Inside a drone's thin belly, one beam ties the two front landing legs together; a 2 g landing pushes up with 283 N at each skid, 391 mm from the centreline before the legs spread. From the beam's middle on the belly floor, each leg bolts up from below with two M6 screws at 85 and 125 mm out, and an equipment tray rests 10 mm above the floor on two M5 screws 48 mm out. A 6 mm plywood keelson stands across it at 138 mm on each side, with a notch 24 mm wide. We need 40 a year, and the leg screws must be removable without reaching inside.

The legs try to bend the beam upward at both ends. From skid to inner bolt the lever is 306 mm, so 283 N makes 87 N·m. The tray limits the height to 10 mm, so strength has to come from material and width.

I mill it from 7075 plate, 32 mm wide. Less the M6 hole, 26 x 10 mm leaves 433 mm³, and the stress is 200 MPa. The legs spread as they load, which lengthens the lever and takes the stress to 255 MPa, about half of yield, so I keep the remaining margin and cut no lightening pockets.

The beam is 290 mm long. Beyond 95 mm from the middle its sides taper to 20 mm wide at the ends, which lets it pass through the 24 mm notches. All six holes are tapped through the full thickness, so no nuts are needed inside. It is anodised.

The model, in CadQuery:

```python
"""Leg beam."""

import cadquery as cq

BEAM_T = 10
BEAM_INNER, BEAM_OUTER, POST_X = 85, 125, (-48, 0, 48)
LEG_BEAM_L = 290
LEG_BEAMS = {"Leg beam": (32, BEAM_T), "Rear leg beam": (28, 15)}  # width, thickness


def leg_beam_bores(name):
    """The front beam also takes the tray's screws."""
    tray = POST_X[::2] if name == "Leg beam" else ()
    return [(x, d) for d, row in ((6, (-BEAM_OUTER, -BEAM_INNER, BEAM_INNER, BEAM_OUTER)), (5, tray)) for x in row]


def leg_beam_sketch(name):
    """It carries the whole bending moment of a pair of legs, so it has no pockets."""
    half = LEG_BEAMS[name][0] / 2
    side = [(BEAM_INNER + 10, half), (LEG_BEAM_L / 2, half - 6)]
    edge = [*[(-x, y) for x, y in side[::-1]], *side]
    points = [*[(x, -y) for x, y in edge], *edge[::-1]]
    return cq.Sketch().polygon([*points, points[0]]).vertices("<X or >X").fillet(3)


name = "Leg beam"

beam = cq.Workplane("XY").placeSketch(leg_beam_sketch(name)).extrude(LEG_BEAMS[name][1])
for x, d in leg_beam_bores(name):
    beam = beam.faces(">Z").workplane(origin=(0, 0, 0)).pushPoints([(x, 0)]).hole(d)

result = beam
```
